Each long wall of a laser cutter's bed has a channel beside it, holding air cylinders and hoses. Smoke is sucked through this channel into the wall. Its underside is open, so the blower would draw room air instead. Close it.

Datum: the wall's face (y = 0), the underside of the cross tubes (z = 0) and the rear face of a fume duct (x = 0, counted rearward).
- Cross tubes, 100 wide, are centred at x = 645, 1425, 2205 and 2985. Each has an M6 thread underneath at y = 50.
- A 2 mm screen stands at y = 96 to 98, its foot at z = 0.
- Close the channel from the duct to the last tube's rear edge, x = 3035.
- Room ends at y = 100 and z = -39, above the scrap carts.
- It carries only its own weight and comes off for service.
- The same part should fit both sides. 240 a year.

A cover this long has to hang from a few screws without drooping open. I cut it from 2 mm galvanised sheet, which needs no paint in the smoke, and bend a 14 mm flange down along each edge.

The flanges matter most at the front, where the strip overhangs the first tube by 592 mm. As a channel it droops about 0.5 mm there under its own weight; a flat strip would droop about 17 mm. They end 25 mm above the carts.

The strip is 98 mm wide and 3032 mm long, with 1 mm of air at the wall and 3 mm at the duct. Three holes on the centre line take the screws at the first, third and fourth tubes. With the holes in the middle, one part serves both sides. The tubes are welded in one by one and can stand 4 mm off over the 2340 mm between the outer screws. Round 6.6 mm holes would give a screw only 0.3 mm each way, and the screws might not all go in. So the holes at the third and fourth tubes are slots 6.6 mm wide and 15 mm long, lengthwise, which give 4.5 mm each way; the one at the first tube is round, 6.6 mm, and keeps the gap at the duct. The bends' 5 mm inside radius leaves a slit of 1 to 3 mm under the screen's foot, a small leak that I accept.

CAD program (build123d, mm):

```python
"""Channel floor, drawn in its place at the machine's far wall.

The brief's datum lies at (-480, 915, 204) here; its x and y run against the program's, and z is up in both.
"""

from build123d import *

T = 2  # sheet of all covers, bent at an inside radius of T
LONG_R = 5  # inside radius of bends over 2.2 m long
SKIRT_Z = (190, 305)
WALL_Y = (915, 1100)
CROSS_X = [-1125 - 780 * k for k in range(5)]
CROSS_W = 100
CROSS_Z = (204, 404)
BAY_X = CROSS_X[:4]
DUCT_X = (-480, -330)
CHANNEL_FLOOR_X, CHANNEL_FLOOR_Y = (BAY_X[-1] - CROSS_W / 2, DUCT_X[0] - 3), (816, WALL_Y[0] - 1)  # shuts the channel behind a screen off from the room
CHANNEL_FLOOR_SLOT = 15  # length; an M6 screw has 4.5 each way in it
X, Y, Z = Vector(1, 0, 0), Vector(0, 1, 0), Vector(0, 0, 1)
SIDES = (-1, 1)  # near, far
ADD, CUT = Mode.ADD, Mode.SUBTRACT
CLEAR = {3: 3.2, 4: 4.5, 5: 5.5, 6: 6.6, 8: 9, 10: 11, 12: 13.5}  # ISO 273


def frame(origin, z_dir, x_dir=None):
    return Location(Plane(origin=origin, x_dir=x_dir, z_dir=z_dir))


def seats(way, points):
    """Places on a face that looks toward way: where a screw's head bears, or a hole begins."""
    return [frame(p, way) for p in points]


def within(outer, inner):
    return [a * b for a in outer for b in inner]


CHANNEL_FLOOR_SCREWS = seats(-Z, [(x, s * sum(CHANNEL_FLOOR_Y) / 2, CROSS_Z[0] - T) for s in SIDES for x in (BAY_X[0], BAY_X[2], BAY_X[3])])


def rod(places, d, span, mode=ADD):
    with Locations(*within(places, [Pos(0, 0, sum(span) / 2)])):
        Cylinder(d / 2, abs(span[1] - span[0]), mode=mode)


def drill(places, d, depth):
    rod(places, d, (-depth, 0), CUT)


def slots(places, length, width, depth):
    with BuildSketch(*[Plane(p) for p in places]) as outline:
        SlotOverall(length, width)
    extrude(outline.sketch, amount=-depth, mode=CUT)


def plane_at(axis, at):
    """The sketch plane across an axis; its coordinates are (y, z), (x, z) or (x, y)."""
    return Plane.YZ.offset(at) if axis == X else Plane.XZ.offset(-at) if axis == Y else Plane.XY.offset(at)


def prism(axis, points, span, mode=ADD):
    """An outline extruded along an axis; a third number rounds that corner."""
    turn = sum(a[0] * b[1] - a[1] * b[0] for a, b in zip(points, [*points[1:], points[0]]))
    with BuildSketch(plane_at(axis, span[0])) as outline:
        Polygon(*[p[:2] for p in (points if turn > 0 else points[::-1])], align=None)
        for u, v, radius in (p for p in points if len(p) == 3):
            fillet(outline.vertices().sort_by_distance((u, v, 0))[0], radius)
    extrude(outline.sketch, amount=span[1] - span[0], dir=axis, mode=mode)


def bent(axis, points, span, t=T):
    """A strip with parallel bends: points run along one face, and the metal lies to their left. A third number is that bend's inside radius."""
    path = [Vector(*p[:2]) for p in points]
    ways = [(b - a).normalized() for a, b in zip(path, path[1:])]
    lefts = [Z.cross(way) for way in ways]
    face, back = [tuple(path[0])[:2]], [tuple(path[0] + lefts[0] * t)[:2]]
    for k in range(1, len(path) - 1):
        radius = points[k][2] if len(points[k]) == 3 else t
        outside = ways[k - 1].cross(ways[k]).Z > 0
        corner = path[k] + (lefts[k - 1] + lefts[k]) * (t / (1 + lefts[k - 1].dot(lefts[k])))
        face.append((path[k].X, path[k].Y, radius + t * outside))
        back.append((corner.X, corner.Y, radius + t * (not outside)))
    prism(axis, [*face, tuple(path[-1])[:2], tuple(path[-1] + lefts[-1] * t)[:2], *back[::-1]], span)


(y0, y1), low, top = CHANNEL_FLOOR_Y, SKIRT_Z[0], CROSS_Z[0]
with BuildPart() as floor:  # screwed under the cross tubes; it comes off for the air cylinders and hoses
    bent(X, [(y1, low), (y1, top, LONG_R), (y0, top, LONG_R), (y0, low)], CHANNEL_FLOOR_X)
    datum, *others = [p for p in CHANNEL_FLOOR_SCREWS if p.position.Y > 0]
    drill([datum], CLEAR[6], T)  # keeps the gap at the duct
    slots([frame(p.position, -Z, X) for p in others], CHANNEL_FLOOR_SLOT, CLEAR[6], T)  # the tubes are welded in one by one

result = floor.part
```
